The robot's on/off switch sits deep inside, and we need the cap that a finger presses. Take the top of the switch's plunger as zero. The plunger is 3.3 mm square, moves 2.3 mm down, latches at 1.5 and takes about 3 N.

The cap comes up through a round guide in the shell, 7.7 mm across at its lower end, which is at +3, and slightly wider above. The shell slopes outward there: the guide's rim is at roughly +11 on the robot's inner side and +7.5 on the outer. The cap is put on the switch before the shell closes over it. It must not be possible to pull it out afterwards, and it must never keep the switch from coming fully up. We build 10,000 a year.

Nothing here is heavily loaded, so the cap is a small ABS moulding. It grips the plunger in a square socket 3.24 mm wide, 0.06 under the plunger's size, with a sloped mouth. The socket is 3 mm deep and its roof rests on the plunger's top, so the cap's height depends on the switch alone.

The stem is about 7 mm across and clears the guide by 0.35 mm all round. Its crown is part of a 7 mm radius sphere, centred 2.2 mm toward the robot's middle. It peaks at +11 and falls away outward, as the shell does.

A 9 mm flange under the guide stops the cap from being pulled out. It sits 0.6 mm below the guide's end, so the switch's own stop always comes first. A 2.2 mm core pin hollows the cap above the socket and keeps the thick middle from sinking.

CAD program (build123d, mm):

```python
"""Button. The plunger's top, the brief's zero, lies at z = 12 here, and +x points away from the robot's middle."""

import functools
import math
from build123d import *

DRAFT = 1.0
BUTTON_D = 7.0
BUTTON_TOP_Z = 23.0
BUTTON_FLANGE_Z = 14.4
BUTTON_FLANGE_THICK = 1.2
PLUNGER = 3.3
PLUNGER_TOP = 23.0
BOARD_Z = -12.6
BOARD_THICK = 1.6
BOARD_TOP = BOARD_Z + BOARD_THICK


def lean(height, draft=DRAFT):
    return abs(height) * math.tan(math.radians(draft))


def turned(*profile, arc=360):
    """An outline of (r, z) points, revolved about z."""
    with BuildPart() as body:
        with BuildSketch(Plane.XZ.rotated((0, 0, -arc / 2 if arc < 360 else 0))):
            with BuildLine():
                Polyline(*profile, close=True)
            make_face()
        revolve(axis=Axis.Z, revolution_arc=arc)
    return body.part


def post(d, tip, root, draft=DRAFT):
    """A boss or a core pin: d across at the height tip, and wider by its draft toward root."""
    return turned((0, tip), (d / 2, tip), (d / 2 + lean(root - tip, draft), root), (0, root))


def drafted(outline, tip, root, angle):
    """The outline lies at the height tip, and its sides lean out toward root."""
    with BuildPart() as body:
        extrude(outline.moved(Pos(0, 0, tip)), amount=abs(root - tip), dir=(0, 0, root - tip))
        if angle:
            draft(body.faces().filter_by(Plane.XY, reverse=True), Plane(origin=(0, 0, tip), z_dir=(0, 0, tip - root)), angle)
    return body.part


def pad(x0, x1, width, tip, root, corner=0, draft=DRAFT):
    """A rib, a pad or a pocket from x0 to x1, of that size at the height tip, and larger by its draft toward root."""
    with BuildSketch() as outline:
        with Locations(((x0 + x1) / 2, 0)):
            if corner:
                RectangleRounded(x1 - x0, width, corner)
            else:
                Rectangle(x1 - x0, width)
    return drafted(outline.sketch, tip, root, draft)


@functools.cache
def make_button():
    crown_r, crown_shift, socket_z = 7.0, 2.2, BOARD_TOP + PLUNGER_TOP
    with BuildPart() as button:
        add(post(BUTTON_D - 0.15, BUTTON_TOP_Z + 1, BUTTON_FLANGE_Z, 0.5))
        with BuildPart(mode=Mode.INTERSECT):
            with Locations(Pos(-crown_shift, 0, BUTTON_TOP_Z - crown_r) * Rot(90, 0, 0)):
                Sphere(crown_r)
        fillet(button.faces().filter_by(GeomType.SPHERE).edges().filter_by(lambda e: e.length > 8), 1.2)
        # Flange and a square socket for the switch's plunger
        add(post(BUTTON_D + 2, BUTTON_FLANGE_Z, BUTTON_FLANGE_Z - BUTTON_FLANGE_THICK))
        add(post(BUTTON_D - 0.3, socket_z - 3, BUTTON_FLANGE_Z))
        add(pad(-PLUNGER / 2 + 0.03, PLUNGER / 2 - 0.03, PLUNGER - 0.06, socket_z, socket_z - 3, draft=0), mode=Mode.SUBTRACT)
        add(pad(-PLUNGER / 2 + 0.03, PLUNGER / 2 - 0.03, PLUNGER - 0.06, socket_z - 2.4, socket_z - 3, draft=25), mode=Mode.SUBTRACT)
        add(post(2.2, BUTTON_TOP_Z - 2.6, socket_z), mode=Mode.SUBTRACT)
    return button.part


result = make_button()
```
